This is the backbone of a prosthetic hand: it joins the wrist base to the finger carrier and holds the thumb's upper pivot. Datum: base underside z = 0, x towards the thumb, y towards the back.

- Base top at z = 4; M3 screws from below at (x, y) −15, 0; 7.5, 13; −6.5, 14.9. Its ledge on the thumb's side ends at y = 8. The thumb's drive stands on the base: gear case x −12.4 to −3, y up to 12.2, z up to 26; motor from there to x = 17, z 14 to 24.
- Finger carrier: rests at (−2.85, 1, 60) and (−22, −0.5, 55), M3 from above, and must settle on both without strain. Its rear face, y = 12.5, takes M3 screws at (x, z) 18.6, 68.6; −3, 67; −22.4, 62.6.
- Thumb axis: through (17.5, −11, 0), leaning 10° back; M4 pivot screw, head seated 61.5 along it. A 2.5 mm stop pin for the thumb's swing is pressed in beside it, 7.5 from the axis, at 29° from x towards the back.
- Circuit board: front face y = 17; M2 screws from behind at (x, z) −10, 18.4; 5, 18.4; −19.5, 50.5; 13, 50.5.
- Covers: M3 screws from behind at (x, z) 7, 65; −13, 63.5; 0.5, 9; one from the palm at 1.5, 30.4, where the cover rests at y = −10.2.
- Finger leads cross to the back near z = 57.
- A driver crosses the palm in front of y = −1, at (x, z) 0, 40.6 and −20, 45.2.

Load: 883 N upwards on the carrier, at y = −14. Sweat. 300 yearly.

The pull acts well in front of the carrier's rear face, so the frame is bent as well as stretched. It needs depth from front to back.

A 3 mm plate lies between y = 12.5 and 15.5. Two ribs stand 16.5 mm forward from it and end in posts 6.4 mm wide under the finger carrier. The 5 mm step between the post tops is held to 0.015 mm, as is the step under the carrier, so the carrier rests on both before its rear screws are tightened.

An arm 4.3 mm thick, square to the leaning axis, takes the pivot's M4 thread. Thread lock holds the pivot screw, so the arm's front has no hole for a locking screw.

Notches 3.2 mm deep in the ribs clear the driver. Two windows of 6.4 × 6.6 mm pass three of the leads; the little finger's goes round the plate's edge. 1.5 mm pads hold the board off the plate.

At 300 a year, with faces on many sides to relate, it is milled from one piece of aluminium 7075 and anodised.

The model, in FreeCAD:

```python
"""Palm frame."""

import math
import FreeCAD as App
import Part
from FreeCAD import Vector

PX = Vector(1, 0, 0)
PY = Vector(0, 1, 0)
MY = Vector(0, -1, 0)
PZ = Vector(0, 0, 1)
MZ = Vector(0, 0, -1)
COARSE = {1.6: 0.35, 2: 0.4, 2.5: 0.45, 3: 0.5, 4: 0.7, 8: 1.25}
LEAD_IN = 0.3
PRESS = 0.02


def polar(r, angle, centre=(0, 0)):
    return centre[0] + r * math.cos(math.radians(angle)), centre[1] + r * math.sin(math.radians(angle))


SWING_FOOT = (17.5, -11, 0)
SWING_LEAN = 10
SWING_AXIS = App.Placement(Vector(*SWING_FOOT), App.Rotation(PX, -SWING_LEAN))
STOP_PIN = (2.5, 8)
STOP_R = 7.5
STOP_ANGLE = 29
PIVOT_FROM = 57.2
PIVOT_TO = 61.5
PLATFORM_T = 4
LEDGE = [(5.8, -21), (31, -21, 11), (31, 8, 4), (5.8, 8)]
WRIST_SCREWS = [polar(15, angle) for angle in (180, 60, 306)]  # the wrist's bolt circle, uneven so that it fits one way; the frame takes the first two
FRAME_SCREW = (-6.5, 14.9)
FRAME_FRONT, FRAME_BACK, RIB, RIB_FRONT, FOOT_TOP, FRAME_FOOT_BACK = 12.5, 15.5, (-0.5, 3), -4, 13, 17.4
TIES = [(-2.85, 1, 60), (-22, -0.5, 55)]
TIE_POST = 6.4
PALM_SCREW, PALM_BOSS_Y, PALM_BOSS_D = (1.5, 30.4), -10.2, 5.6
BRIDGE_SCREWS = [(18.6, 68.6), (-3, 67), (-22.4, 62.6)]  # they centre the finger carrier once it has settled on the two posts
LEAD_WINDOWS = [(7, 58.4), (-10.4, 56.6)]  # three of the four fingers' leads pass through the frame
DRIVER_WAYS, DRIVER_WAY_Y = [(0, 40.6), (-20, 45.2)], -0.8  # notches in the ribs let a driver reach the thumb's screw
COVER_SCREWS = [(7, 65), (-13, 63.5), (0.5, 9)]
BOARD_SCREWS = [(-10, 18.4), (5, 18.4), (-19.5, 50.5), (13, 50.5)]
BOARD_Y = 17


def outline(points):
    """A face through corners (u, v), or (u, v, radius) where they are rounded."""
    corners = []
    for before, p, after in zip([points[-1], *points[:-1]], points, [*points[1:], points[0]]):
        corner = Vector(p[0], p[1], 0)
        if len(p) == 2:
            corners.append([corner])
            continue
        r = p[2]
        a = (Vector(before[0], before[1], 0) - corner).normalize()
        b = (Vector(after[0], after[1], 0) - corner).normalize()
        half = a.getAngle(b) / 2
        start = corner + a * (r / math.tan(half))
        end = corner + b * (r / math.tan(half))
        middle = corner + (a + b).normalize() * (r / math.sin(half) - r)
        corners.append([start, middle, end])
    edges = []
    for corner, following in zip(corners, [*corners[1:], corners[0]]):
        if len(corner) == 3:
            edges.append(Part.Arc(*corner).toShape())
        edges.append(Part.LineSegment(corner[-1], following[0]).toShape())
    return Part.Face(Part.Wire(edges))


def oblong(u0, u1, v0, v1, r):
    return outline([(u0, v0, r), (u1, v0, r), (u1, v1, r), (u0, v1, r)])


def box(x0, x1, y0, y1, z0, z1):
    return Part.makeBox(x1 - x0, y1 - y0, z1 - z0, Vector(x0, y0, z0))


def rod(d, at, way, length):
    return Part.makeCylinder(d / 2, length, Vector(at), way)


def prism(face, axis, start, end):
    """The face drawn out along x (it lies in y, z), y (x, z) or z (x, y)."""
    turn, way = {"x": (App.Rotation(Vector(1, 1, 1), 120), PX),
                 "y": (App.Rotation(PX, 90), PY),
                 "z": (App.Rotation(), PZ)}[axis]
    face.Placement = App.Placement(way * start, turn)
    return face.extrude(way * (end - start))


def pilot_of(kind, d, deep):
    """Diameter and depth of the drill that goes before a tap or a reamer."""
    if kind == "tap":
        return d - COARSE[d], deep + 1.6 * COARSE[d]
    return d - 0.2, deep + 0.6


def bored(table):
    """What a table of bores takes away. Threads are plain, at their major diameter."""
    cuts = []
    for kind, d, at, way, deep, blind in table:
        at = Vector(at)
        if kind == "sink":
            cuts.append(Part.makeCone(d / 2, 0.2, d / 2 - 0.2, at, way))
            continue
        cuts.append(rod(d, at, way, deep))
        if kind == "ream":
            cuts.append(Part.makeCone(d / 2 + LEAD_IN, d / 2 - 0.1, LEAD_IN + 0.1, at, way))
        if blind:
            pilot_d, pilot_deep = pilot_of(kind, d, deep)
            r = pilot_d / 2
            cuts.append(rod(pilot_d, at, way, pilot_deep))
            cuts.append(Part.makeCone(r, 0, r * math.tan(math.radians(20)), at + way * pilot_deep, way))
    return cuts


def bore_in(place, kind, d, at, way, deep, blind=False):
    return kind, d, place.multVec(Vector(at)), place.Rotation.multVec(way), deep, blind


FRAME_BORES = [*[("tap", 3, (*at, PLATFORM_T), PZ, 6.4, True) for at in (*WRIST_SCREWS[:2], FRAME_SCREW)],
               ("tap", 3, (PALM_SCREW[0], PALM_BOSS_Y, PALM_SCREW[1]), PY, 7.4, True),
               *[(kind, d, (x, FRAME_BACK, z), MY, FRAME_BACK - FRAME_FRONT, False) for x, z in BRIDGE_SCREWS for kind, d in (("drill", 3.4), ("sink", 6.9))],
               *[("tap", 3, (x, FRAME_BACK, z), MY, FRAME_BACK - FRAME_FRONT, False) for x, z in COVER_SCREWS],
               *[("tap", 2, (x, BOARD_Y, z), MY, BOARD_Y - FRAME_FRONT - 0.8 * blind, blind) for x, z in BOARD_SCREWS for blind in [x < -15]],
               *[("tap", 3, at, MZ, 4.8, True) for at in TIES],
               bore_in(SWING_AXIS, "tap", 4, (0, 0, PIVOT_TO), MZ, PIVOT_TO - PIVOT_FROM),
               bore_in(SWING_AXIS, "ream", STOP_PIN[0] - PRESS, (*polar(STOP_R, STOP_ANGLE), PIVOT_TO), MZ, PIVOT_TO - PIVOT_FROM)]


def on_swing(y, h):
    """A point beside the swing axis, in the hand's y, z."""
    at = SWING_AXIS.multVec(Vector(0, y, h))
    return at.y, at.z


# the back plate
part = prism(outline([(-18, PLATFORM_T), (11, PLATFORM_T), (11, FOOT_TOP, 3), (7.8, 20, 6), (7.8, 44.6, 3.2), (30, 50, 2), (30, 63, 1), (23, 72.4, 3), (11, 72.4), (-8, 71.5, 3),
                      (-27, 66, 3), (-27, 49, 4), (-18, 24, 20)]), "y", FRAME_FRONT, FRAME_BACK)
windows = [outline([(-14.4, 27, 3.2), (-2.8, 27, 3.2), (-2.8, 42, 8), (-5.8, 51, 3.2), (-14.4, 51, 3.2)]),
           *[oblong(x - 3.2, x + 3.2, z - 3.3, z + 3.3, 3.1) for x, z in LEAD_WINDOWS]]
part = part.cut([prism(window, "y", FRAME_FRONT, FRAME_BACK) for window in windows])

# two ribs, each ending in a post under the finger carrier
(x, z), r, half = PALM_SCREW, PALM_BOSS_D / 2, TIE_POST / 2
(inner, _, inner_top), (outer, _, outer_top) = TIES
outer_rib = outline([(-18, PLATFORM_T), (-12.6, PLATFORM_T), (-12.6, FOOT_TOP), (-15, FOOT_TOP + 3, 3.2), (-15, 28, 20), (outer + half, outer_top - 8, 8), (outer + half, outer_top),
                     (outer - half, outer_top), (outer - half, outer_top - 7, 3), (-18, 26, 20)])
sunk = 0.03  # the inner rib's flanks start this share of their length up, inside the palm boss
inner_rib = outline([(x - r + sunk * (RIB[0] - x + r), z + 9 * sunk), (x + r + sunk * (RIB[1] - x - r), z + 9 * sunk),
                     (RIB[1], z + 9, 8), (RIB[1], inner_top - 7, 3), (inner + half, inner_top), (inner - half, inner_top), (inner - half, inner_top - 7, 3), (RIB[0], z + 9, 8)])
part = part.fuse([prism(rib, "y", RIB_FRONT, FRAME_FRONT) for rib in (outer_rib, inner_rib)]).removeSplitter()
part = part.cut([box(x - 8, x + 8, RIB_FRONT, DRIVER_WAY_Y, z - 3.3, z + 3.3) for x, z in DRIVER_WAYS])

part = part.fuse([rod(PALM_BOSS_D, (PALM_SCREW[0], PALM_BOSS_Y, PALM_SCREW[1]), PY, FRAME_FRONT - PALM_BOSS_Y),
                  box(4, 11, LEDGE[-1][1] + 0.3, FRAME_FRONT, PLATFORM_T, FOOT_TOP - 1),
                  box(FRAME_SCREW[0] - 3, FRAME_SCREW[0] + 3, FRAME_BACK, FRAME_FOOT_BACK, PLATFORM_T, FOOT_TOP - 0.5),
                  *[rod(4.4, (x, FRAME_BACK, z), PY, BOARD_Y - FRAME_BACK) for x, z in BOARD_SCREWS]]).removeSplitter()
part = part.cut(prism(outline([(-19, 8), (-19, 18), (-10.4, 18)]), "z", 0, 19))

# the arm carries the thumb's upper pivot, square to the swing axis
under, over = [on_swing(0, h)[1] - (FRAME_FRONT - on_swing(0, h)[0]) * math.tan(math.radians(SWING_LEAN)) for h in (PIVOT_FROM, PIVOT_TO)]
side = [on_swing(-6.5, PIVOT_FROM), (FRAME_FRONT, under, 2.2), (FRAME_FRONT, under - 2), (FRAME_BACK, under - 2), (FRAME_BACK, over + 3), (FRAME_FRONT, over + 3), (FRAME_FRONT, over, 2.2), on_swing(-6.5, PIVOT_TO)]
arm = prism(outline(side), "x", 11, 30)
plan = prism(outline([(-6.5, -6.5, 1), (5.5, -6.5, 4), (6.5, 0, 3.2), (12.5, 1.5, 1), (12.5, 20), (-6.5, 20)]), "z", 45, 70)
arm = arm.common(plan.transformed(SWING_AXIS.toMatrix()))
part = part.fuse(arm).removeSplitter()

result = part.cut(bored(FRAME_BORES)).removeSplitter()
Part.show(result)
```
